Two folding blades have to be joined to a drone's motor. This part carries them and turns at up to 4,700 rpm.

Heights count from the motor's seat.

- Motor: flat seat 24 mm across, 4 mm spigot 3 mm high, M3 threads 6 mm to each side of the axis.
- Blades: pivots 21 mm to each side; roots 5 mm thick, 18 mm wide and round-ended, with 7.2 mm bores. Each folds by 90° either way.
- On each pivot, with the root: two 0.5 mm washers and a wave washer that works at 0.7 mm.
- A strap above holds the blades in, with an M4 screw on each pivot axis. It has a 24 x 7 mm slot in the middle.
- Pull of each blade at top speed: about 0.8 kN. Torque: 1.3 N m.
- The propeller must come off the motor without being taken apart.
- 400 a year, outdoors.

The pull of the blades and the exact height of the friction stack decide this part. I mill it from 7075 aluminium, posts and base in one piece.

Each blade turns on a 7 mm post, threaded M4 inside. Its pull acts 3 mm above the base. Even without help from the strap, 800 × 3/30 mm³ gives 80 MPa, well within 7075.

The base is 3.5 mm thick and the stack 5 + 2 × 0.5 + 0.7 = 6.7 mm, so posts and central pillar both end at 10.2 mm. The strap lands on metal, and the wave washers always work at their set height, however tight the screws are.

The pillar stops 0.7 mm short of the round blade roots, so they can fold. Its two M3 screws are reached through the strap's slot, and the propeller comes off whole.

Posts, pillar and the 4 mm spigot hole are cut in one set-up, which keeps the blades centred.

The part in FreeCAD (millimetres):

```python
"""Propeller hub."""

import FreeCAD as App
import Part
from FreeCAD import Vector

M3_CLEAR = 3.4
SPIGOT_D, HUB_SCREW_X = 4, 6
PIVOT_R = 21
HUB_W = 17
HUB_T = 3.5
POST_D = 7
WASHER_T = 0.5
HUB_LEAD_IN = 0.4
BLADE_ROOT_W = 18
BLADE_ROOT_T = 5
SPRING_GAP = 0.7
HUB_H = HUB_T + BLADE_ROOT_T + 2 * WASHER_T + SPRING_GAP
PILLAR_X = PIVOT_R - BLADE_ROOT_W / 2 - 0.7


def hub_shape():
    r = HUB_W / 2
    edges = [
        Part.LineSegment(Vector(-PIVOT_R, -r, 0), Vector(PIVOT_R, -r, 0)),
        Part.Arc(Vector(PIVOT_R, -r, 0), Vector(PIVOT_R + r, 0, 0), Vector(PIVOT_R, r, 0)),
        Part.LineSegment(Vector(PIVOT_R, r, 0), Vector(-PIVOT_R, r, 0)),
        Part.Arc(Vector(-PIVOT_R, r, 0), Vector(-PIVOT_R - r, 0, 0), Vector(-PIVOT_R, -r, 0)),
    ]
    return Part.Face(Part.Wire([edge.toShape() for edge in edges]))


shape = hub_shape()
hub = shape.extrude(Vector(0, 0, HUB_T))
solids = [Part.makeBox(2 * PILLAR_X, HUB_W, HUB_H, Vector(-PILLAR_X, -HUB_W / 2, 0))]
holes = []
for side in (1, -1):
    pivot = Vector(side * PIVOT_R, 0, 0)
    post = Part.makeCylinder(POST_D / 2, HUB_H - HUB_LEAD_IN, pivot)
    lead_in = Part.makeCone(POST_D / 2, POST_D / 2 - HUB_LEAD_IN, HUB_LEAD_IN,
                            pivot + Vector(0, 0, HUB_H - HUB_LEAD_IN))
    solids.append(post.fuse(lead_in))
    holes.append(Part.makeCylinder(2, HUB_H + 2, pivot - Vector(0, 0, 1)))
    holes.append(Part.makeCylinder(M3_CLEAR / 2, HUB_H + 2, Vector(side * HUB_SCREW_X, 0, -1)))
holes.append(Part.makeCylinder(SPIGOT_D / 2, HUB_H + 2, Vector(0, 0, -1)))
holes.append(Part.makeCone(SPIGOT_D / 2 + HUB_LEAD_IN, SPIGOT_D / 2, HUB_LEAD_IN))

hub = hub.multiFuse(solids).removeSplitter()
for hole in holes:
    hub = hub.cut(hole)

result = hub.removeSplitter()
Part.show(result)
```
